- Carries a DC motor's armature and drives a worm through a keyed socket.
- Datum: the motor's mounting face, plus into the motor.
- Socket: bore 15.9 mm, takes the shaft from -52 to about -12. Standard shaft 15.875 mm, key 4.76 mm square and 35 mm long.
- Ball bearings, bore 17 mm, 12 mm wide: at 2 to 14 and 262 to 274. Each needs a stop on its inner side.
- Laminated core: bore 22.225 mm, 107 to 202, pressed on.
- Commutator: bore 22 mm, 232 to 259, pressed on.
- Insulating sleeves, bore 22.5 mm, outside 24.5 mm: 77 to 107 and 202 to 232.
- Torque 3.1 N m when starting; the worm also pushes sideways with up to 600 N at the tip.

Sideways load decides more than torque here. At the root of the extension 600 N x 47.5 mm bends a 15.875 mm section with about 73 MPa, and the keyway's inner end sees about the same. C45 bar is enough. It is turned, the keyway milled and the seats ground between centres, which is why both ends have centre holes.

The thickest part is 25 mm, from 14 to 77. It stops the front bearing on one side and the first sleeve on the other. Diameters fall away from it in both directions, so every piece slides on from its own end.

Core and commutator seats are 0.025 mm over their bores for a press fit. A short ramp between them leads the commutator's seat into the core's. The step from 22 to 17 mm at 262 stops the rear bearing. The shaft is 326 mm long.

The model, in CadQuery:

```python
"""Motor shaft."""

import math
import cadquery as cq

LIGHT = 0.025
SNUG = 0.012
EDGE = 0.4
RAMP_ANGLE = 20
INCH_KEY = (35, 4.76, 4.76)  # ANSI B17.1, 3/16 in square
INPUT_D = 15.875
INPUT_L = 52
B6203 = (17, 40, 12, 24.4)
CENTRE_HOLE = 3
FRONT_BEARING = 2
REAR_BEARING = 262
CORE_AT = 107
CORE_L = 95
CORE_BORE = 22.225
END_TURNS = 30
COMM_AT = CORE_AT + CORE_L + END_TURNS
COMM_BORE = 22
MOTOR_KEY_AT, INPUT_END = -31, -4.5
MOTOR_STEPS = (-INPUT_L, [(INPUT_D, INPUT_END), (17 + SNUG, FRONT_BEARING + B6203[2]), (25, CORE_AT - END_TURNS), (CORE_BORE + LIGHT, COMM_AT),
                          (COMM_BORE + LIGHT, REAR_BEARING), (17 + SNUG, REAR_BEARING + B6203[2])],
               {INPUT_END: (17 - INPUT_D) / 2, COMM_AT: (CORE_BORE - COMM_BORE) / 2})


def key_seat(d):
    """From the axis to the floor of a shaft's inch keyway, which is half the key deep at its sides."""
    return (math.sqrt(d**2 - INCH_KEY[1] ** 2) - INCH_KEY[2]) / 2


def shaft_section(start, steps, ramps):
    """The outline of a stepped shaft with its centre holes and lead-ins."""
    corners = [(0, start + CENTRE_HOLE), (CENTRE_HOLE / math.sqrt(3), start)]
    for k, (d, end) in enumerate(steps):
        r = d / 2
        for z, way, beyond in ((start, 1, steps[:k][::-1]), (end, -1, steps[k + 1:])):
            foot = r - ramps.get(z, EDGE)
            ramp = [(foot, z), (r, z + way * (r - foot) / math.tan(math.radians(RAMP_ANGLE)))]
            proud = all(d > other for other, _ in (beyond[:1] if z in ramps else beyond))
            corners += ramp[::way] if proud else [(r, z)]
        start = end
    return [*dict.fromkeys((round(r, 4), z) for r, z in corners), (CENTRE_HOLE / math.sqrt(3), start), (0, start - CENTRE_HOLE)]


def key_place(seat, z):
    return cq.Plane(origin=(seat, 0, z), xDir=(0, 0, 1), normal=(1, 0, 0))


def keyway(key, seat, z):
    return cq.Workplane(key_place(seat, z)).slot2D(*key[:2]).extrude(key[2])


shaft = (
    cq.Workplane("XZ")
    .polyline(shaft_section(*MOTOR_STEPS))
    .close()
    .revolve(360, (0, 0, 0), (0, 1, 0))
    .cut(keyway(INCH_KEY, key_seat(INPUT_D), MOTOR_KEY_AT))
)

result = shaft
```
